A child switches a toy robot on by pressing this part, which works a small switch on a board behind the chest panel. Depths run inward from the panel's outer face.

- Panel: 1.7 mm thick, with a hexagonal opening 10.1 mm across corners. Behind it is a hexagonal well, 13.2 mm across corners.
- Switch, on the same axis: plunger 3.5 mm in diameter, tip at 2.3 mm, stroke 0.25 mm, force 3.5 N. The switch body's face lies at 3.8 mm.
- The part must never hold the switch down by itself, turn in its opening or come out at the front.
- A six-year-old's finger must find it: 1 to 2.5 mm proud.
- It is put in from behind, before the board.
- 100,000 a year.

The opening is a hexagon, so a hexagonal button cannot turn. Mine is 9.6 mm across corners, which leaves about 0.2 mm at each flat, and stands 1.7 mm proud with a bevelled edge.

A flange 12.2 mm across corners keeps it in. The flange's front lies 0.35 mm behind the panel while the button rests on the plunger. That free play means the panel can never press the button on to the switch.

The flange is 1 mm thick. A round recess in its back takes the plunger, which meets two crossed ribs 0.75 mm inside, so the flange still clears the switch body by 0.5 mm when pressed. If the recess ended there, the button would be solid between finger and plunger, 4 mm thick, and round the recess 4.75 mm. That is too much for ABS, which is best kept below about 3.5 mm: the visible face would sink as it cools. So the recess goes 2.3 mm deeper than the ribs' ends, 3.05 mm in all. That leaves a face 1.7 mm thick and walls of 1.5 to 2.2 mm round the recess. The ribs are 1 mm thick, just under 0.6 of the face, so that they hardly mark it.

It is moulded in coloured ABS, which needs no paint where fingers rub. The mould parts behind the flange, so the visible face has no parting line.

The part in CadQuery (millimetres):

```python
"""Power button, in the robot's coordinates: -y is outward, the panel's outer face lies at y = -25.8, and the button's axis at x = 0, z = 172.9."""

from math import cos, radians
import cadquery as cq

WALL = 1.7
DRAFT = 1
BUTTON_PANEL_Y = -25.8
BUTTON_Z, BUTTON_R, BUTTON_Y = 172.9, 4.8, -27.5
BUTTON_SLACK = 0.35
SENSOR_BOARD_Y = -18.5


def hexagon_diameter(inset):
    """The diameter over corners of the button's hexagon, with its sides moved inward."""
    return 2 * (BUTTON_R - inset / cos(radians(30)))


BUTTON_BACK = SENSOR_BOARD_Y - 5  # on the plunger of a switch that is 5 high

flange = BUTTON_PANEL_Y + WALL + BUTTON_SLACK
floor = BUTTON_Y + WALL  # the recess ends here, so that the visible face doesn't sink

button = (
    cq.Workplane("XZ", origin=(0, flange, BUTTON_Z))
    .polygon(6, hexagon_diameter(0))
    .workplane(offset=flange - (BUTTON_Y + 0.8))
    .polygon(6, hexagon_diameter(0.05))
    .workplane(offset=0.8)
    .polygon(6, hexagon_diameter(1))
    .loft(ruled=True)
)
button = button.union(
    cq.Workplane("XZ", origin=(0, flange + 1, BUTTON_Z))
    .polygon(6, 2 * (BUTTON_R + 1.3))
    .extrude(1, taper=DRAFT)
)

recess = (
    cq.Workplane("XY", origin=(0, 0, BUTTON_Z))
    .polyline([(0, floor), (2.6, floor), (2.8, flange + 2), (0, flange + 2)])
    .close()
    .revolve(360, (0, 0, 0), (0, 1, 0))
)
button = button.cut(recess)

# ribs that bear on the plunger
for width, height in [(6.4, 1), (1, 6.4)]:
    button = button.union(
        cq.Workplane("ZX", origin=(0, floor - 0.3, BUTTON_Z))
        .rect(width, height)
        .extrude(BUTTON_BACK - (floor - 0.3), taper=DRAFT)
    )

result = button
```
